- Job: a floor inside the hollow hexagonal core of a scrap grab. It carries the oil distributor and braces the core.
- Core: 410 mm across its inner flats. Deck plates 25 mm thick meet its outside at the same level.
- Distributor: a hexagonal block, 160 mm across flats, standing at the centre. With its valve it weighs about 40 kg.
- Its underside has four M12 threads, 24 mm deep, on a 66 mm radius at 30, 150, 210 and 330° (0° square to one of the core's flats). They are reached from below only.
- A plug with a 40 mm head sticks out 6 mm under the block, 28 mm off centre.
- Rain and spilt oil get in from above and must not collect.
- Outdoor work with constant knocks. 12 a year.

The core settles the outline: a hexagon 409.7 mm across flats, which drops in with 0.15 mm a side and is welded round. It is laser-cut from 20 mm S355, which welds to the core without special care and needs no tooling for twelve pieces.

The block's plug decides the middle. Its head reaches 28 + 20 = 48 mm from the centre, so a 100 mm hole clears it by 2 mm and the block sits flat. About 9 mm of plate remains between that hole and the four 13.5 mm screw holes. M12 x 35 screws from below then enter the block by 15 mm.

Six 40 mm drain holes lie toward the corners on a 180 mm radius. They are well outside the block, and 29 mm of plate is left between each hole and the welded edge.

The part in CadQuery (millimetres):

```python
"""Bulkhead."""

import math
import cadquery as cq


def sin(degrees):
    return math.sin(math.radians(degrees))


def cos(degrees):
    return math.cos(math.radians(degrees))


def polar(radius, degrees):
    return (radius * cos(degrees), radius * sin(degrees))


TINES = 6
PITCH = 360 / TINES
FIT_UP = 0.15  # between welded plates that follow a cut or rolled edge
CLEARANCE = {10: 11, 12: 13.5, 16: 17.5, 20: 22, 30: 33}
CORE_R = 235
CORE_T = 30
BULKHEAD_T = 20
BULKHEAD_HOLE_D = 100
BULKHEAD_DRAIN_R = 180
BULKHEAD_DRAIN_D = 40
CORE_INSIDE = CORE_R - CORE_T
DISTRIBUTOR_SCREW = 12
DISTRIBUTOR_SCREW_R = 66
DISTRIBUTOR_SCREW_ANGLES = (30, 150, 210, 330)


def on_circle(radius, angles):
    return [polar(radius, a) for a in angles]


TINE_ANGLES = [k * PITCH for k in range(TINES)]
GAP_ANGLES = [a + PITCH / 2 for a in TINE_ANGLES]

result = (
    cq.Workplane("XY")
    .polyline(on_circle((CORE_INSIDE - FIT_UP) / cos(PITCH / 2), GAP_ANGLES))
    .close()
    .pushPoints([(0, 0)])
    .circle(BULKHEAD_HOLE_D / 2)
    .pushPoints(on_circle(BULKHEAD_DRAIN_R, GAP_ANGLES))
    .circle(BULKHEAD_DRAIN_D / 2)
    .pushPoints(on_circle(DISTRIBUTOR_SCREW_R, DISTRIBUTOR_SCREW_ANGLES))
    .circle(CLEARANCE[DISTRIBUTOR_SCREW] / 2)
    .extrude(BULKHEAD_T)
)
```
